We need one part that holds the three circuit boards in a robotic mower's rear body. Positions are x from the centreline, y behind the wheel axle, z above ground.

- Four pillars in the tub end at z 172, at (±62, 52) and (±62, 102), and take 3.5 mm thread-forming screws.
- Power board: 216 × 66, centred at y 9, holes at ±103, ±28 from its centre.
- Logic board: 176 × 58, centred at y 77, holes at ±83, ±24. Both undersides lie at z 182; 2.9 mm thread-forming screws.
- Radio board: 50 × 30, two M3 holes 42 apart, somewhere ahead of the power board. The front wall is at y -62, and its plugs must be reached from above.
- Towers 16 mm across stand at (±116, 98) and (±96, -46.5).

Plugs are pushed in with about 50 N. Most stand along the boards' long edges, at about y -19 and 37 on the power board and y 53 and 101 on the logic board. The power board carries 20 A, so a fault mustn't spread fire. 2,000 a year.

A tray under both boards has to carry many small posts at exact places, which suits one injection moulding. PC-ABS in a V0 grade answers the fire risk.

The plate is 3 mm thick with a rim 4 mm high that stiffens it. It is 224 mm wide under the power board but only 190 behind, as the full width would run into the rear towers. Eight posts rise 7 mm to the boards' undersides and take the screws. Seven thinner posts carry no screw; they prop the boards along their middle. That is 23 to 31 mm from the plugs on the long edges, so with these alone a push there would bend the board. Each plug, on the short edges too, therefore has a 4 mm post of its own, 7 or 8 mm inward from its middle: 25 in all. They stand over 9 mm from the middle of any screw whose head lies under a board. The boards' designer is asked to keep a spot 6 mm across free of solder joints over each post.

On the tub's four pillars alone, the plate would be too weakly held in front. All four stand under the logic board, and the plate overhangs them by 80 mm. With its rims it has a second moment of area of about 670 mm⁴ between the pillars and 750 mm⁴ ahead of them, where it is wider, and PC-ABS a modulus of about 2,400 MPa. A push of 50 N at y -19, 71 mm ahead of the nearest of these pillars, would then bend the plate alone by 50 × 71² × (50 / 670 + 71 / 750) / (3 × 2,400) = 5.9 mm; the boards stiffen it somewhat. So the tub's designer is asked for two more pillars under the front edge, 6 mm across at the top, at (±68, -26) and up to z 172. They only bear the plate, and need no screws. The sensor cables that run under the plate there must be led round them, not over their tops. Between these two, only the 40 mm on each side of the radio's ramp can bend much. If a strip of plate 40 mm wide carries the load with its rim, at 210 mm⁴, a push midway gives 50 × 40³ / (6 × 2,400 × 210) = 1.1 mm.

Such a strip also spans the 124 mm between the rear pillars, where a push on the plug at (0, 101) would bend it by 50 × 124³ / (48 × 2,400 × 210) = 3.9 mm. The tub's designer is therefore asked for two more plain pillars in the middle, at (0, 104) and (12, 52), where they pass the battery's socket and cables.

The radio gets a ramp that rises from the front edge at 45° and faces up and back. Its 30 mm board then takes 21 mm of length, and its plugs stay in reach. The ramp's two holes lean 45° to the mould's pull, so they are drilled in a jig afterwards, which is cheaper than slides.

CAD program (CadQuery, mm):

```python
"""Board carrier."""

import math
import cadquery as cq

SIDES = (1, -1)  # left, right


def tan(angle):
    return math.tan(math.radians(angle))


def pairs(*spots):
    return [(s * x, y) for x, y in spots for s in SIDES]


CARRIER_Z, CARRIER_SCREWS = 172, pairs((62, 52), (62, 102))
RAMP_Y, RAMP_TILT, RAMP_T, RADIO_SCREWS = -28, 45, 3.2, pairs((21, 0))
POWER_W = 216
POWER_L = 66
POWER_Y = 9
LOGIC_W = 176
LOGIC_L = 58
LOGIC_Y = 77
BOARD_Z = 182


def outline(z, inset=0.0):
    """The carrier's plan at height z, moved inward by inset."""
    wide, narrow = POWER_W / 2 + 4 - inset, 95 - inset
    front, step, back = RAMP_Y + inset, 46 - inset, 110 - inset
    r, inner = 6 - inset, 4 + inset
    return (
        cq.Workplane("XY", origin=(0, 0, z))
        .moveTo(wide, front + r)
        .lineTo(wide, step - r)
        .tangentArcPoint((-r, r))
        .lineTo(narrow + inner, step)
        .tangentArcPoint((-inner, inner))
        .lineTo(narrow, back - r)
        .tangentArcPoint((-r, r))
        .lineTo(-narrow + r, back)
        .tangentArcPoint((-r, -r))
        .lineTo(-narrow, step + inner)
        .tangentArcPoint((-inner, -inner))
        .lineTo(-wide + r, step)
        .tangentArcPoint((-r, -r))
        .lineTo(-wide, front + r)
        .tangentArcPoint((r, -r))
        .lineTo(wide - r, front)
        .tangentArcPoint((r, r))
        .close()
        .val()
    )


def drafted(z0, z1, draft, inset=0.0):
    """A drafted body, which narrows upward if draft is positive; inset holds at z0."""
    wires = [outline(z0, inset), outline(z1, inset + (z1 - z0) * tan(draft))]
    return cq.Workplane(obj=cq.Solid.makeLoft(wires, True))


def cones(spots, z0, z1, d0, d1):
    """Upright bosses or holes: d0 across at z0 and d1 at z1."""
    cone = cq.Solid.makeCone(d0 / 2, d1 / 2, z1 - z0, cq.Vector(0, 0, z0))
    return cq.Workplane("XY").pushPoints(spots).eachpoint(lambda loc: cone.moved(loc))


def cores(spots, z0, z1, d, draft=0.7):
    """Drafted bosses, d across at their narrow end z1."""
    return cones(spots, z0, z1, d + 2 * (z1 - z0) * tan(draft), d)


def pilots(spots, end, mouth, d):
    """Cored holes for thread-forming screws, d across at their mouth."""
    return cones(spots, end, mouth, d - 2 * (mouth - end) * tan(0.55), d)


POWER_HOLES, LOGIC_HOLES = (pairs((width / 2 - 5, length / 2 - 5), (width / 2 - 5, 5 - length / 2)) for width, length in ((POWER_W, POWER_L), (LOGIC_W, LOGIC_L)))
BOARD_SCREWS = [(x, y + POWER_Y) for x, y in POWER_HOLES] + [(x, y + LOGIC_Y) for x, y in LOGIC_HOLES]
BOARD_RESTS = [(x, POWER_Y + 3) for x in (-80, -20, 20, 60)] + [(x, LOGIC_Y) for x in (-40, 0, 40)]
# One more for each plug, 7 or 8 inward from its middle: first the power board's, then the logic board's
BOARD_RESTS += [(x, POWER_Y - 20) for x in (-10, 28, 66, 88)] + [(x, POWER_Y + 20) for x in (-60, -48, 28)] + [(-93, POWER_Y + y) for y in (-17, -3, 14)]
BOARD_RESTS += [(x, LOGIC_Y - 16) for x in (-66, -48, -30, 8, 48, 66)] + [(x, LOGIC_Y + 16) for x in (0, 48, 66)] + pairs(*[(74, LOGIC_Y + y) for y in (-14, 0, 14)])
CARRIER_T = 3
RAMP = cq.Plane(
    cq.Location((0, RAMP_Y + 1.5, CARRIER_Z + CARRIER_T - 1.5), (-RAMP_TILT, 0, 0))
    * cq.Location((0, -26, 2.1))
)  # the radio's seat


def carrier_moulding():
    top = CARRIER_Z + CARRIER_T
    ramp = (
        cq.Workplane(RAMP)
        .moveTo(0, 4.5)
        .rect(60, 43)
        .extrude(-RAMP_T)
        .intersect(cq.Workplane("XY", origin=(0, 0, CARRIER_Z)).rect(57, 200).extrude(220 - CARRIER_Z, taper=1))
    )
    screw_holes = (
        cq.Workplane("XY", origin=(0, 0, CARRIER_Z - 1))
        .pushPoints(CARRIER_SCREWS)
        .circle(4 / 2)
        .extrude(CARRIER_T + 2)
    )
    return (
        drafted(CARRIER_Z, top + 4, 1.5)
        .cut(drafted(top, top + 5, -1.5, 2.5))
        .union(ramp)
        .union(cores(BOARD_SCREWS, top - 1, BOARD_Z, 7))
        .union(cores(BOARD_RESTS, top - 1, BOARD_Z, 4))
        .cut(pilots(BOARD_SCREWS, CARRIER_Z + 1.5, BOARD_Z, 2.3))
        .cut(screw_holes)
    )


radio_holes = (
    cq.Workplane(RAMP)
    .workplane(offset=-RAMP_T - 1)
    .pushPoints(RADIO_SCREWS)
    .circle(3.4 / 2)
    .extrude(RAMP_T + 2)
)

result = carrier_moulding().cut(radio_holes)
```
